Four posts form the cage that steadies a wall printer's mast and holds its control cabinet. Design one post; all four are the same.

Heights are from its foot, which stands on a beam 40 mm wide and high.

- The foot is held by one M8 x 60 screw from below, through the beam and a 4 mm washer, and by a corner bracket with an M6 screw at 45.
- Cabinet: M6 screws at 260 and 620.
- Cross ties 60 high, centred at 500 and 980, on the room-side posts.
- A top beam 40 high, centred at 990; the post ends level with its top.
- One post carries a cable rod on an M8 stud in its upper end.
- Worst load: 85 N sideways at the top, when the trolley starts at full drive force.
- 600 a year, for indoor use with frequent transport.

Screws meet this post at many heights and on several faces, so I take 40 x 40 T-slot profile in 6063: the nuts slide to where they are needed, and no side needs drilling.

The length follows from the top beam: 990 + 20 = 1,010 mm. Standing alone, the post sees 85 N x 1.01 m = 86 N m at its foot. With a section modulus of about 5 cm³ that is 17 MPa, a small part of what 6063-T6 bears.

The profile's central port is tapped M8, 24 mm deep, at both ends. The foot screw reaches 60 - 40 - 4 = 16 mm into it. The upper thread takes the cable rod's stud, and because every post has it, any post can stand in any corner. Sawing, tapping and anodising are all the work.

CAD program (build123d, mm):

```python
"""Upright. It lies along z with its middle on the origin: the foot is at z = -505, so a height in the brief is z + 505."""

from functools import cache
from build123d import *

BAR = 40
SLOT, CORE, PORT_THREAD = 8.2, 6.8, 24  # slot mouth; screw port for M8, and how deep it is tapped
BAR_LIP = 4.5
BAR_SLOT_DEPTH = 12.5
UPRIGHT_L = 1010
Z = Vector(0, 0, 1)
CUT, BOTH = Mode.SUBTRACT, (-1, 1)


def on(at, way=Z, x=None):
    """A place whose z axis points along way."""
    return Plane(origin=at, z_dir=way, x_dir=x).location


def holes(d, *places, depth=None):
    """Plain holes, right through unless a depth is given."""
    with Locations(*places):
        Hole(d / 2, depth)


def t_slot(lip, depth, width, upright):
    """Slot 8, with its mouth on y = 0."""
    half = [(SLOT / 2, 1), (SLOT / 2, -lip), (width / 2, -lip), (width / 2, -lip - upright), (width / 2 - depth + lip + upright, -depth)]
    return Face(Wire.make_polygon([(-x, y) for x, y in half] + half[::-1]))


@cache
def bar_section():
    slot = t_slot(BAR_LIP, BAR_SLOT_DEPTH, 20, 4.2)
    with BuildSketch() as section:
        RectangleRounded(BAR, BAR, 2)
        with PolarLocations(BAR / 2, 4):
            add(slot, rotation=-90, mode=CUT)
        Circle(CORE / 2, mode=CUT)
        with GridLocations(30, 30, 2, 2):
            Rectangle(6.5, 6.5, mode=CUT)
    return section.sketch


def tapped_ports(length, ends):
    """M8 threads in a profile's screw ports."""
    holes(8, *[on((0, 0, s * length / 2), Z * s) for s in ends], depth=PORT_THREAD)


@cache
def make_upright():
    with BuildPart() as upright:
        extrude(bar_section(), UPRIGHT_L / 2, both=True)
        tapped_ports(UPRIGHT_L, BOTH)
    return upright.part


result = make_upright()
```
